Background: a drone's arm has a folding joint whose two halves meet end to end. This piece locks them for flight. 12,000 a year.

Requirements, measured outward from the start of the thread on the fixed half:
- That thread is stub trapezoidal, 42.2 mm across, pitch 4, 1.4 deep, with 30° between its flanks. It ends at 14 mm, where the two halves meet.
- The moving half is a smooth barrel of 39.5 mm from there to 56 mm. A 35 mm tube leaves its end; the barrel's end face is free and can take load.
- The rotor bends the joint with 55 N m.
- Tightened and released by a wet or gloved hand, without tools, in four turns. Released, it stays on the tube.
- It must not unscrew by vibration.
- Pesticide mist, mud, daily rinsing.

A union nut suits this: it threads onto one half and hooks behind the other. It is turned from a ribbed 6063-T6 extrusion, so the grip costs no machining, and then anodised.

The nut is 60 mm long. Its 39.8 mm bore clears the barrel by 0.15 mm all round, and an end wall 4 mm thick with a 35.5 mm eye pulls on the barrel's end face. Twenty-four ribs, 1 mm deep on 48 mm, cover the first 43 mm for the hand. Beyond them the outside drops to 42.4 mm, which leaves a 1.3 mm wall. As a tube, that neck would see 55,000 / 1,673 = 33 MPa if it took the whole moment, far below the alloy's yield.

Behind the thread a 6 mm relief lets the tool run out. At 24 mm a groove 42 mm across holds an O-ring of 1.5 mm cord. The barrel squeezes it by 0.25 mm, and its drag keeps the nut from working loose.

The model, in FreeCAD:

```python
"""Lock collar. A union nut: it draws the outer hinge half against the inner one. An O-ring drags on the barrel, so that it can't shake loose."""

import math
import FreeCAD as App
import Part
from FreeCAD import Vector

COLLAR_X, JOINT_X, BARREL_END, COLLAR_L = 9, 23, 65, 60
COLLAR_TURNS = 4
THREAD_PITCH, GROOVE_DEPTH, GROOVE_TIP, GROOVE_ANGLE, RELIEF_W = 4, 1.4, 1.7, 30, 6  # stub trapezoidal
COLLAR_D, COLLAR_BORE, COLLAR_EYE, COLLAR_RIBS = 48, 39.8, 35.5, 24
COLLAR_RIB_L, COLLAR_NECK_D, COLLAR_BEAD_D = 43, 42.4, 45
RING_Z, RING_ID, RING_CORD, RING_GROOVE = 24, 39, 1.5, 2  # O-ring in the collar
Z = Vector(0, 0, 1)


def tan(degrees):
    return math.tan(math.radians(degrees))


def polar(angle, radius):
    return radius * math.cos(math.radians(angle)), radius * math.sin(math.radians(angle))


def outline(points):
    """A closed wire through the points."""
    return Part.makePolygon([*points, points[0]])


def prism(points, start, end):
    """An outline of (x, y) extruded from start to end along z."""
    return Part.Face(outline([Vector(x, y, start) for x, y in points])).extrude(Z * (end - start))


def turned(profile):
    """A profile of (radius, height) revolved about z."""
    return Part.Face(outline([Vector(r, 0, z) for r, z in profile])).revolve(Vector(0, 0, 0), Z, 360)


def thread_turn(narrow, wide, width, flank, pitch):
    """One turn of a thread's groove or ridge about z, from the radius at which it has that width to the one at which it is widest."""
    tip, foot = width / 2, width / 2 + abs(wide - narrow) * tan(flank)
    section = outline([Vector(narrow, 0, -tip), Vector(narrow, 0, tip), Vector(wide, 0, foot), Vector(wide, 0, -foot)])
    helix = Part.Wire(Part.makeHelix(pitch, pitch, narrow))
    return helix.makePipeShell([section], True, True)


def thread_groove(shape, floor, mouth, start):
    """Cuts the groove of the collar's thread, from the radius of its floor to that of its mouth."""
    turn = thread_turn(floor, mouth, GROOVE_TIP, GROOVE_ANGLE / 2, THREAD_PITCH)
    for k in range(-1, COLLAR_TURNS):
        shape = shape.cut(turn.translated(Vector(0, 0, start + k * THREAD_PITCH)))
    return shape


COLLAR_SECTION = [polar(360 / COLLAR_RIBS * (k + share), COLLAR_D / 2 - depth)
                  for k in range(COLLAR_RIBS) for share, depth in ((0, 0), (0.5, 0), (0.62, 1), (0.88, 1))]
COLLAR_BEADS = [(0, 6.5), (0, 5.2), (0.8, 4.2), (0.8, 3.4), (0, 2.4), (0, 1), (1, 0)]  # two beads: depth, distance from the end
COLLAR_OUTSIDE = [(COLLAR_D / 2 - 1.2, 0), (COLLAR_D / 2 + 0.2, 1.4), (COLLAR_D / 2 + 0.2, COLLAR_RIB_L), (COLLAR_NECK_D / 2, COLLAR_RIB_L + 7),
                  (COLLAR_NECK_D / 2, COLLAR_L - 8), *((COLLAR_BEAD_D / 2 - depth, COLLAR_L - back) for depth, back in COLLAR_BEADS)]
COLLAR_THREAD_L, COLLAR_SHOULDER = JOINT_X - COLLAR_X, BARREL_END - COLLAR_X

bore, relief = COLLAR_BORE / 2, COLLAR_BORE / 2 + GROOVE_DEPTH + 0.1
collar = prism(COLLAR_SECTION, 0, COLLAR_L)
collar = collar.common(turned([*COLLAR_OUTSIDE, (COLLAR_EYE / 2, COLLAR_L), (COLLAR_EYE / 2, COLLAR_SHOULDER),
                               (bore, COLLAR_SHOULDER), (bore, relief - bore), (relief, 0)]))
collar = collar.cut(Part.makeCylinder(relief, RELIEF_W, Vector(0, 0, COLLAR_THREAD_L)))
collar = collar.cut(Part.makeCylinder(RING_ID / 2 + RING_CORD, RING_GROOVE, Vector(0, 0, RING_Z)))
collar = thread_groove(collar, bore + GROOVE_DEPTH, bore - 0.3, 0)

result = collar
Part.show(result)
```
